Six air tubes in a laboratory pump are pinched shut by a rocking bar about every two seconds. An anvil is needed under them.

- It spans two aluminium walls, 8 mm thick, with inner faces 148 mm apart. Each wall has a single 4.5 mm hole; the line through these holes is the datum.
- On top it carries a rubber pad, 100 × 14 × 2 mm, whose upper face must lie 8.7 mm above the datum.
- The bar presses straight down over the datum line, from 17.5 to 48 mm right of the middle, with 83 N in all.
- The pad may not sink more than 0.1 mm, or the tubes leak.
- Free room: 25 mm in front of the datum, 11 mm behind, 40 mm below.
- Reagent drips are likely.
- Two go into each machine, 300 a year.

This is a short beam, and stiffness decides its section. It is 14 mm wide, to match the pad, and 12.7 mm high: 6.7 mm above the screw line, which with the 2 mm pad gives the 8.7 mm asked for, and 6 mm below.

With all 83 N taken at mid-span, worse than the real place, the bar sags FL³/48EI = 0.03 mm. The stress is about 8 MPa. Aluminium is therefore stiff enough, and drips do not rust it. Strongly acid or alkaline ones do eat it bare, though, and under the tubes and the moving bar they cannot be wiped off at once. In aluminium the block therefore fails on drips, and must be made of stainless steel 316 instead: that stands drips of most reagents, and in the same shape sags only 0.01 mm.

Each end has one M4 thread, 10 mm deep. One screw is enough because the bar presses over the screw line, so there is next to nothing to turn the block. The top is plain and flat for bonding the pad.

It is milled from bar to its height and to its 148 mm length, so that the ends clamp square against the walls, and then tapped.

The part in FreeCAD (millimetres):

```python
"""Air block. The datum, the line through the walls' holes, runs along x at y = 0, z = 208; +z is up."""

import math
import FreeCAD as App
import Part
from FreeCAD import Vector

PITCH = {2: 0.4, 3: 0.5, 4: 0.7, 5: 0.8, 6: 1}  # metric coarse threads
WALL_X = 74
CHAIN_PITCH = 9.525
SPROCKET_TEETH = 20
SPROCKET_R = CHAIN_PITCH / 2 / math.sin(math.pi / SPROCKET_TEETH)
DRIVE_AXIS = (220, 180.5)
ROLL_D = 12
TUBE_GAP = 1.6
ROLL_TOP = DRIVE_AXIS[1] + SPROCKET_R + ROLL_D / 2
TUBE_Z = ROLL_TOP + TUBE_GAP / 2
AIR_SEAT = TUBE_Z - 1.05
BLOCK_Z = (207, 221.5)


def hole(shape, a, b, d, y, z):
    return shape.cut(Part.makeCylinder(d / 2, abs(b - a), Vector(a, y, z), Vector(b - a, 0, 0)))


def tapped(shape, a, b, m, y, z):
    """Blind threads from the face at a to b, with their core holes three pitches deeper."""
    shape = hole(shape, a, b, m, y, z)
    return hole(shape, a, b + math.copysign(3 * PITCH[m], b - a), m - PITCH[m], y, z)


def cross_bar(half, z0, z1, *ends, m=4):
    bar = Part.makeBox(2 * WALL_X, 2 * half, z1 - z0, Vector(-WALL_X, -half, z0))
    for s in (-1, 1):
        for y, z in ends:
            bar = tapped(bar, s * WALL_X, s * (WALL_X - 2.5 * m), m, y, z)
    return bar


block = cross_bar(7, BLOCK_Z[0] - 5, AIR_SEAT - 2, (0, BLOCK_Z[0] + 1))

result = block
Part.show(result)
```
